The removable back of a sheet metal air duct is screwed to a lip along each side of the duct, and each of these two joints needs a seal, as the air inside has been filtered and lies up to 500 Pa below room pressure. Starting from the lip's lower end, its flat face is 347 mm long and 17.5 mm wide, and standoffs of 7.1 mm diameter rise on its middle line at 23.5, 173.5 and 323.5 mm, holding the back 2.5 mm off the lip. Sealing frames close both ends of the duct and must meet this seal without a gap; 600 are needed a year.

The standoffs set the gap, so the seal only has to fill it with some pressure. A foam strip 4 mm thick is squeezed to 2.5 mm, 38%, which also takes up waviness in the thin sheet between screws 150 mm apart.

The strip is 17 mm wide, almost the whole flat face. Three 7.1 mm holes fit round the standoffs and leave about 5 mm of foam on each side, so the seal runs past every screw unbroken. Lined up with the back's screw holes, they also place the strip when it is stuck on.

It runs the full 347 mm, as a shorter strip would leave an open corner where it meets the end frames. Outline and holes come from one stroke of a steel-rule die.

The model, in CadQuery:

```python
"""Back gasket. The origin is the middle of the strip, 173.5 mm above the lip's lower end; y runs up the lip, z from the lip to the back."""

import cadquery as cq

DUCT_POST_L = 356
DUCT_STANDOFF_L = 6
DOOR_GASKET_W = 17
DOOR_GASKET_T = 4
DUCT_T = 1.5
BACK_SCREW_PITCH = 150
STANDOFF_M4_D = 7.1
DUCT_GAP = DUCT_STANDOFF_L - DUCT_T
DUCT_H = DUCT_POST_L - 2 * DUCT_GAP

BACK_GASKET, BACK_GASKET_HOLES = (DOOR_GASKET_W, DUCT_H, 1), [(0, k * BACK_SCREW_PITCH) for k in (-1, 0, 1)]

width, height, corner_r = BACK_GASKET

result = (
    cq.Workplane("XY")
    .box(width, height, DOOR_GASKET_T, centered=(True, True, False))
    .edges("|Z")
    .fillet(corner_r)
    .faces(">Z")
    .workplane(origin=(0, 0, DOOR_GASKET_T))
    .pushPoints(BACK_GASKET_HOLES)
    .hole(STANDOFF_M4_D)
)
```
